A round recess in the side of a robot's elbow gives access to the reducer screws. It needs a lid. Datum: centre of the recess at the lid's seat, x along the forearm, y up, outward positive.

- Recess: 292 mm across, 5 mm deep from the seat to the elbow's outer face at the back, away from the forearm. Toward the forearm the elbow swells outward, and the recess's wall rises to nearly 160 mm above the seat.
- Seat: three pads with M5 threads on a 274 mm circle, at 83°, 203° and 323°.
- A bracket for the customer's hoses is held by two M6 screws, 32 mm apart along x, centred at (86, −46), 14 mm above the seat.
- Loads: knocks and the pull of the hoses. There is no pressure behind the lid.
- Surroundings: oil mist and scale.
- Quantity: 300 a year.

Most of this lid can be thin, but the hose bracket needs a thick spot for its threads. Cutting it from 14 mm plate would turn most of the plate into chips, so it is sand-cast in A356 with the boss in place.

The disc is 5 mm thick and finishes flush with the elbow at the back; toward the forearm the elbow's wall stands above it. It is about 288.5 mm across, which leaves 1.7 mm all round for the cast recess. Its edge has 4° of draft.

The oblong boss rises to 14 mm above the seat. That is deep enough for M6 threads 8 mm long that end inside the metal, so neither opens into the recess. Only the underside is faced, because only it has to lie flat on the three pads. Three 5.5 mm holes take the M5 screws.

The part in CadQuery (millimetres):

```python
"""Elbow cover."""

from math import cos, radians, sin, tan
import cadquery as cq

STOCK = 3
PITCH = {3: 0.5, 4: 0.7, 5: 0.8, 6: 1, 8: 1.25, 10: 1.5, 12: 1.75, 16: 2}
CLEAR = {3: 3.4, 4: 4.5, 5: 5.5, 6: 6.6, 8: 9, 10: 11, 12: 13.5, 16: 17.5}


def polar(r, angle):
    return r * cos(radians(angle)), r * sin(radians(angle))


def ring(d, count, start=0):
    return [polar(d / 2, start + 360 * k / count) for k in range(count)]


DISH_R = 146
ELBOW_COVER_T = 5
ELBOW_COVER_SCREWS = ring(274, 3, 83)


def point(d):
    return d / 2 / tan(radians(59))


def tap(d, depth):
    """A threaded hole with its core and drill point, down from the origin."""
    pitch = PITCH[d]
    core, deep = d - pitch, depth + 2 * pitch
    return (
        cq.Workplane("XZ")
        .polyline([
            (0, -deep - point(core)),
            (core / 2, -deep),
            (core / 2, -depth),
            (d / 2, -depth),
            (d / 2, 0.5),
            (0, 0.5),
        ])
        .close()
        .revolve(360, (0, 0, 0), (0, 1, 0))
    )


# The disc tapers from its full size at the underside of the stock
disc = (
    cq.Workplane("XY")
    .circle(DISH_R - 1.5 - STOCK * tan(radians(4)))
    .extrude(ELBOW_COVER_T, taper=4)
)
boss = (
    cq.Workplane("XY", origin=(86, -46, ELBOW_COVER_T - 1))
    .slot2D(32 + 2 * 13, 2 * 13)
    .extrude(10, taper=6)
)

cover = (
    disc.union(boss)
    .copyWorkplane(cq.Workplane("XY", origin=(0, 0, ELBOW_COVER_T)))
    .pushPoints(ELBOW_COVER_SCREWS)
    .hole(CLEAR[5])
)

for x, y in ring(32, 2):
    cover = cover.cut(tap(6, 8).translate((86 + x, -46 + y, ELBOW_COVER_T + 9)))

result = cover
```
